This part houses the key plug and pins in a door knob. Distances are from the front end of the knob's sleeve, positive outward. The sleeve has a 19 mm bore and a 5.3 mm slot running back 23 mm. The plug is 12.64 mm in diameter, with a 16.6 mm head from 3.2 mm outward. Five stacks of 2.9 mm pins and springs stand at -2 to -17.2 mm, 3.8 mm apart, and reach 16 mm from the axis; a removable cover closes them. A 3 mm cross pin in the plug, centred at -24.55 mm and reaching 7.9 mm out on the pins' side, must stop after a quarter turn each way. Two 0.5 mm spring clips lie along the sides, fixed at -3 and -7 mm, and bend inward by 0.6 mm at the slot's rear end. A 0.5 mm cap is rolled over the front, inside a 36.6 mm opening. The key applies 1 N m. Damp air; 300,000 a year.

Bore, pin tower, flange and clip seats come out of one zinc die casting with three slides. The 12.7 mm bore is then reamed and the 3 mm chambers drilled, since the plug and pins need closer fits than casting gives.

The body is 18.8 mm round with flats 16.4 mm apart, which leave room in the sleeve for the clips. Each flat has a relief that deepens to 0.8 mm at the rear, where the clip bends in. Two cast studs a side are staked over the clips.

The tower is 5.2 mm wide, so the sleeve's slot takes the key's torque, and 1.1 mm of wall remains beside each chamber. Its outer end flares at 10 degrees for a slide-on cover.

The flange rests on the sleeve's end and fills the cap. At the rear, a partial ring 3 mm long stops the cross pin a quarter turn either way.

The model, in CadQuery:

```python
"""Cylinder body. Z runs outward along the plug's axis, with the sleeve's front end at z = 55 (FRONT); the pins lie toward -Y."""

from math import atan2, pi, radians, tan
import cadquery as cq

PLAY = 0.1
CAP_T = 0.5
SEAM_R = 18.3
CAP_Z, CAP_EDGE_Z, CAP_LAND_R, CAP_EDGE = 59.2, 58.2, 11.2, 1.2
CAP_PLAY, CAP_CRIMP = 0.2, 1  # the outside cap clears the lip, and is rolled in behind the cylinder's flange
FACE_R = 8.3
FRONT = 55
BORE_D = 12.7
BODY_R = 9.4
BODY_FLAT = 8.2
BODY_Z = 32
BODY_FRONT = 58
TOWER_Y, TOWER_HALF, DOVETAIL_H, DOVETAIL, TOWER_EDGE = 16, 2.6, 3.5, 10, 0.6  # pin tower
CHAMBER_D = 3
PIN_PITCH = 3.8
FIRST_PIN = 5
CHAMBER_END = 1.2
CODE = (2, 5, 3, 1, 4)
STOP_D = 3
LEAF_T = 0.5
LEAF_STEM = 1.4
LEAF_ROOT = 45
LEAF_ROOM = 0.8
STUD_D = 2
STUD_HEAD = (3, 0.6)
STUD_Z = (48, 52)
PINS_Z = [BODY_FRONT - FIRST_PIN - k * PIN_PITCH for k in range(len(CODE))]

CAP_R = SEAM_R - CAP_PLAY
PLUG_HOLE = 2 * (FACE_R + 2 * PLAY)
TOWER_TOP = TOWER_HALF + DOVETAIL_H * tan(radians(DOVETAIL))


def flange():
    """Its flange fills the cap and rests on the sleeve's end"""
    radius, top = CAP_R - CAP_T, CAP_Z - CAP_T
    slope = atan2(CAP_Z - CAP_EDGE_Z, CAP_R - CAP_LAND_R - 1)
    # corners inside the cap's sheet
    crimp = (radius, FRONT + 2 * PLAY + CAP_CRIMP + CAP_T * tan(pi / 8))
    edge = (radius, CAP_EDGE_Z - CAP_T * tan((pi / 2 - slope) / 2))
    land = (CAP_LAND_R + 1 - CAP_T * tan(slope / 2), top)
    # the 45 degree crimp meets the slightly conical back
    back_slope = CAP_T / (CAP_R - BODY_R)
    reach = (FRONT + crimp[0] - crimp[1] - BODY_R) / (1 - back_slope)
    back = (BODY_R + reach, FRONT + back_slope * reach)

    section = cq.Sketch().polygon([
        (0, FRONT), (BODY_R, FRONT), back, crimp, edge, land,
        (PLUG_HOLE / 2, top), (PLUG_HOLE / 2, BODY_FRONT), (0, BODY_FRONT), (0, FRONT),
    ])
    for corner, r in ((crimp, 1), (edge, CAP_EDGE), (land, 10)):
        section = (
            section.reset()
            .vertices(cq.selectors.NearestToPointSelector((*corner, 0)))
            .fillet(r - CAP_T)
        )
    return cq.Workplane("XZ").placeSketch(section.reset()).revolve(360, (0, 0, 0), (0, 1, 0))


def body_casting():
    """Its pin tower is keyed in the sleeve's slot"""
    length = FRONT + 1 - BODY_Z
    barrel = (
        cq.Workplane("XY", origin=(0, 0, BODY_Z - STOP_D))
        .circle(BODY_R)
        .extrude(length + STOP_D)
        .intersect(
            cq.Workplane("XY", origin=(0, 0, BODY_Z - STOP_D))
            .box(2 * BODY_FLAT, 2 * BODY_R + 1, length + STOP_D, centered=(True, True, False))
        )
    )
    # it leaves the stop pin half a turn
    stop_room = (
        cq.Workplane("XY", origin=(0, STOP_D / 2 - BODY_R, BODY_Z - STOP_D))
        .box(2 * BODY_R, 2 * BODY_R, STOP_D, centered=(True, True, False))
    )
    tower = (
        cq.Workplane("XY", origin=(0, 0, BODY_Z))
        .polyline([
            (TOWER_HALF, 0), (TOWER_HALF, DOVETAIL_H - TOWER_Y), (TOWER_TOP, -TOWER_Y),
            (-TOWER_TOP, -TOWER_Y), (-TOWER_HALF, DOVETAIL_H - TOWER_Y), (-TOWER_HALF, 0),
        ])
        .close()
        .extrude(length)
        .edges("|Z and <Y")
        .fillet(TOWER_EDGE)
    )
    # room for the clips to bend
    leaf_room = (
        cq.Workplane("XZ")
        .polyline([(BODY_FLAT, LEAF_ROOT), (BODY_FLAT - LEAF_ROOM, BODY_Z), (BODY_FLAT, BODY_Z)])
        .close()
        .extrude(LEAF_STEM + PLAY, both=True)
    )
    stud_points = [(0, z) for z in STUD_Z]
    studs = (
        cq.Workplane("YZ")
        .pushPoints(stud_points)
        .circle(STUD_D / 2)
        .extrude(BODY_FLAT + LEAF_T, both=True)
    )
    heads = (
        cq.Workplane("YZ", origin=(BODY_FLAT + LEAF_T, 0, 0))
        .pushPoints(stud_points)
        .circle(STUD_HEAD[0] / 2)
        .extrude(STUD_HEAD[1])
    )
    return (
        barrel.cut(stop_room)
        .union(tower)
        .union(flange())
        .cut(leaf_room)
        .cut(leaf_room.mirror("YZ"))
        .union(studs)
        .union(heads)
        .union(heads.mirror("YZ"))
    )


bore = cq.Workplane("XY").circle(BORE_D / 2).extrude(CAP_Z)
chambers = (
    cq.Workplane("XZ", origin=(0, CHAMBER_END, 0))
    .pushPoints([(0, z) for z in PINS_Z])
    .circle(CHAMBER_D / 2)
    .extrude(2 * TOWER_Y)
)

result = body_casting().cut(bore).cut(chambers)
```
